A step ladder's pail shelf has two wooden arms with slats across them. This is the slat nearer the climber.

Measured from the shelf's middle, the arms' centres are 130.2 mm to each side at the slat's centre line, and they draw together rearward by 2.6 degrees each. They are 19 mm wide, with level tops. When the ladder folds, the slat swings up between the rear legs, which there stand 281.6 mm apart.

Assume that a full pail, 110 N, may rest on the middle of this slat alone. Paint and water will be spilt on it. We build 20,000 ladders a year, one such slat in each.

The folded legs limit the length. At 276 mm the slat keeps 2.8 mm a side and still covers most of each arm's width.

With the whole pail in the middle, the moment is 110 × 260 / 4 = 7.2 N·m. Pine of 64 × 12 mm has a section modulus of about 1,500 mm³, so it sees under 5 MPa. The long edges are eased to 2 mm, and the slat is sawn from planed stock and drilled in a jig.

Two screws in each end, 34 mm apart, keep the shelf square. Their 3.2 mm holes are countersunk, so that the pail stands on wood and not on screw heads. They sit 2 mm inboard of the arms' centres and follow the arms' angle. This leaves at least 9 mm to the slat's end, against splitting.

The model, in FreeCAD:

```python
"""Front slat."""

from math import atan, cos, degrees, radians, sin, sqrt, tan

import FreeCAD as App
import Part
from FreeCAD import Vector

SIDES = (-1, 1)
BOARD = 19
SMALL_EASE = 2
LEAN, RAIL_TOP = 17, 1698
RAIL_W = 67
FIRST_STEP, PITCH = 310, 305  # along the frame
TOP_STEP_L = 310
TAPER = 45
HOUSING = 4.7  # depth of the rails' grooves at mid height; the shoulder under a step is 4 deep
REAR_LEAN = 15
HINGE_DROP, HINGE_BACK = 30, 101  # under the cap and behind the climbing face
PIVOT_DROP, SHELF_SET = 238, 4  # down the leg from the hinge; the shelf's rear stands up by SHELF_SET degrees
ARM_TAIL = 210
TOE = 2.6  # degrees by which each arm draws in rearward, so that it folds between the legs
SLAT_L, SLAT_T = (276, 270), 12  # the rear slat is shortened to fold between the legs
SLAT_W, SLAT_GAP, SCREW_INSET = 64, 38, 2  # its screws stand SCREW_INSET inside the arm's middle
LINK_L = 80
LINK_DROP = 38
LINK_RISE = 15
STRIP = 3
SHORT_PIVOT, PLAY = 20, 0.2  # shank of the hinge and link rivets; play on each side of the steel
WASHER_8 = (8.4, 24, 2)
SCREW_PITCH = 34
SCREW_HOLE = 3.2
SCREW_SINK = 6.2
COS, SIN, TAN = cos(radians(LEAN)), sin(radians(LEAN)), tan(radians(LEAN))
SLOPE = TAPER / 2 / PITCH
SPLAY = degrees(atan(SLOPE))
HALF = BOARD / 2 / cos(radians(SPLAY))


def on_rail(z, behind=RAIL_W / 2):
    """The point at height z that lies so far behind the climbing face."""
    return z * TAN + behind / COS, z


def on_leg(drop, behind=0):
    """The point so far down the legs from the hinge, and so far behind their middle line."""
    lean = radians(REAR_LEAN)
    return HINGE[0] + drop * sin(lean) + behind * cos(lean), HINGE[1] - drop * cos(lean) + behind * sin(lean)


def rail_x(y, z):
    """Half the distance between the rails' middles."""
    return FOOT_X - (y * SIN + z * COS) * SLOPE


def arm_half(radius):
    """From an arm's middle to where a washer of that radius meets its slanting face."""
    return BOARD / 2 / cos(radians(TOE)) + radius * tan(radians(TOE))


def on_shelf(y, z):
    """That point along and above the shelf, from its pivot."""
    at = SHELF.inverse().multVec(Vector(0, y, z))
    return at.y, at.z


ANCHOR_SEAT = (SHORT_PIVOT - STRIP) / 2 - PLAY  # half the wood at this pivot
STEP_Z = [(FIRST_STEP + n * PITCH) * COS - BOARD for n in range(5)]  # undersides, from the floor up
FOOT_X = TOP_STEP_L / 2 - HOUSING + HALF + (FIRST_STEP + 4 * PITCH) * SLOPE
HINGE = on_rail(RAIL_TOP - HINGE_DROP, HINGE_BACK)
PIVOT = on_leg(PIVOT_DROP)
ANCHOR = on_rail(STEP_Z[4] - LINK_DROP)
KNUCKLE = ANCHOR[0] + sqrt(LINK_L**2 - LINK_RISE**2), ANCHOR[1] + LINK_RISE  # 3 mm past the line from ANCHOR to PIVOT
SHELF = App.Placement(Vector(0, *PIVOT), App.Rotation(Vector(1, 0, 0), SHELF_SET))
LINK_X = rail_x(*ANCHOR) - ANCHOR_SEAT - PLAY - STRIP  # inner face
KNUCKLE_X = LINK_X - PLAY - WASHER_8[2] - arm_half(WASHER_8[1] / 2)  # the arm's middle at the knuckle
ARM_X = KNUCKLE_X + on_shelf(*KNUCKLE)[0] * tan(radians(TOE))  # and at the pivot
SLAT_Y = [ARM_TAIL - SLAT_W / 2 - n * (SLAT_W + SLAT_GAP) for n in (1, 0)]


def slat_screw(side, n, k):
    """On top of slat n, over the arm: its front (-1) or rear (1) screw."""
    y = k * SCREW_PITCH / 2
    return side * (ARM_X - SCREW_INSET - (SLAT_Y[n] + y) * tan(radians(TOE))), y


n = 0

slat = Part.makeBox(SLAT_L[n], SLAT_W, SLAT_T, Vector(-SLAT_L[n] / 2, -SLAT_W / 2, 0))
long_edges = [e for e in slat.Edges if abs(e.tangentAt(e.FirstParameter).x) > 0.99]
slat = slat.makeFillet(SMALL_EASE, long_edges)

down = Vector(0, 0, -1)
for side in SIDES:
    for k in SIDES:
        top = Vector(*slat_screw(side, n, k), SLAT_T)
        slat = slat.cut(Part.makeCylinder(SCREW_HOLE / 2, SLAT_T, top, down))
        slat = slat.cut(Part.makeCone(SCREW_SINK / 2, 0, SCREW_SINK / 2, top, down))

result = slat
Part.show(result)
```
